Small antennas, receivers and sensors have to be mounted anywhere along a drone's arms. The arm is a carbon tube, 40 mm outside with a 1.5 mm wall, and may not be drilled for this. Each unit has a flat base up to 50 mm wide and an M6 stud 8 mm long; the heaviest weighs 95 g, with its centre of mass 22 mm above its base, and hangs sideways from the tube. Expect 2 g in flight, steady vibration and rain. The same part serves every unit, 360 times a year, and it must be possible to turn it on the tube to aim a sensor.

Aiming the unit without drilling the tube means a clamp ring. I mill it from 6061-T6 and anodise it. The bore is 40.05 mm with a lead-in, the ring's outside 47 mm, and the width 16 mm along the tube.

On one side a boss 18 mm wide rises to 29 mm from the tube's axis. That holds the unit's flat base 9 mm clear of the round tube, and gives an M6 thread long enough for the 8 mm stud.

Opposite it, a 12 mm lug is slit 1.5 mm wide and closed by one M3 screw, clear in one half and tapped in the other, so there is no nut to lose. The worst twist is small: 0.095 kg × 2 g × 51 mm is about 0.1 N·m. Fillets of 3.2 mm join boss and lug to the ring, and a cutter leaves them in passing.

The part in CadQuery (millimetres):

```python
"""Arm clip."""

import math
import cadquery as cq

TUBE_D = 40
CLAMP_PLAY = 0.05
SEAT_D = TUBE_D + CLAMP_PLAY
BARREL_D = 47
BARREL_R = BARREL_D / 2
SLIT = 1.5
LEAD_IN = 0.5
CLEAR = {3: 3.4, 4: 4.5, 5: 5.5, 6: 6.6}
CLIP_W, CLIP_BOSS_W, CLIP_BOSS_Z, CLIP_LUG_W, CLIP_LUG_Z, CLIP_SCREW_Z = 16, 18, 29, 12, -33, -28.5
LOW = (True, True, False)


def pinch_hole(x, z, half, m):
    """A clamp screw's hole across a slit: clear on the +y side, tapped beyond."""
    middle = cq.Workplane("XZ", origin=(x, 0, z))
    clear = middle.circle(CLEAR[m] / 2).extrude(-half)
    tapped = middle.circle(m / 2).extrude(half)
    return clear.union(tapped)


def root_corner(edge):
    """Whether a rib meets the barrel at this edge."""
    c = edge.Center()
    return abs(math.hypot(c.y, c.z) - BARREL_R) < 0.001 and abs(c.z) > 1


boss = cq.Workplane("XY").box(CLIP_W, CLIP_BOSS_W, CLIP_BOSS_Z, centered=LOW)
lug = cq.Workplane("XY", origin=(0, 0, CLIP_LUG_Z)).box(CLIP_W, CLIP_LUG_W, -CLIP_LUG_Z, centered=LOW)
slit = cq.Workplane("XY", origin=(0, 0, CLIP_LUG_Z)).box(2 * CLIP_W, SLIT, -CLIP_LUG_Z, centered=LOW)

clip = (
    cq.Workplane("YZ", origin=(-CLIP_W / 2, 0, 0))
    .circle(BARREL_R)
    .extrude(CLIP_W)
    .union(boss)
    .union(lug)
    .edges("|X")
    .filter(root_corner)
    .fillet(3.2)
    .faces(">X")
    .workplane(origin=(0, 0, 0))
    .cskHole(SEAT_D, SEAT_D + 2 * LEAD_IN, 90)
    .cut(slit)
    .cut(pinch_hole(0, CLIP_SCREW_Z, CLIP_LUG_W / 2, 3))
    .cut(cq.Workplane("XY").circle(6 / 2).extrude(CLIP_BOSS_Z))
)

result = clip
```
